The guard round a robot cell hangs on steel posts, and each post needs a foot on the concrete floor.

1. The post is a 60 × 40 mm tube, with the 60 mm side across the guard line.
2. Two 6 mm thick gussets stand on the foot along the guard line, one on each 40 mm-spaced face of the post, and reach 65 mm out from it.
3. A person may push the guard with 500 N, 1.1 m above the floor, square to the guard line.
4. Two M10 floor anchors with 18 mm washers hold the foot. A socket must get to them beside the post.
5. It must not be a trip hazard: at most 12 mm thick.
6. We use 1,000 a year.

The push tips the post across the guard line, so the anchors go there, at ±58 mm. The thin arm on the far side gives way, so I let the foot turn about the edge of the part under the post, 40 mm from the centre. One anchor then pulls with 500 × 1,100 / (58 + 40) = 5.6 kN.

The outline is a cross. One arm, 160 × 60 mm, carries the two 11 mm anchor holes. The other, 80 × 190 mm, lies under post and gussets with 10 mm to spare all round for the welds. A full rectangle would only add steel in the corners.

The anchor arm leaves the wide part 18 mm inside the anchor. At 8 mm thick it bears 5,600 × 18 / (60 × 64 / 6) = 158 MPa there, about two thirds of the yield of S235. Laser cutting gives outline and holes in one step, with 6 mm rounded corners.

CAD program (FreeCAD, mm):

```python
"""Post foot."""

import FreeCAD as App
import Part
from FreeCAD import Vector

CLEARANCE = {3: 3.4, 4: 4.5, 5: 5.5, 6: 6.6, 8: 9, 10: 11, 12: 13.5, 16: 17.5, 20: 22}
POST_FOOT, POST_ANCHORS, GUSSET = 8, [(-58, 0), (58, 0)], (65, 130, 6)
FENCE_POST = (60, 40)                                       # w, h

w = FENCE_POST[0] + 20
h = FENCE_POST[1] + 2 * GUSSET[0] + 20
cross = Part.makeBox(160, 60, POST_FOOT, Vector(-80, -30, 0))
cross = cross.fuse(Part.makeBox(w, h, POST_FOOT, Vector(-w / 2, -h / 2, 0))).removeSplitter()
foot = cross.makeFillet(6, [e for e in cross.Edges if e.BoundBox.ZLength > POST_FOOT / 2])
for x, y in POST_ANCHORS:
    foot = foot.cut(Part.makeCylinder(CLEARANCE[10] / 2, POST_FOOT + 2, Vector(x, y, -1)))

result = foot
Part.show(result)
```
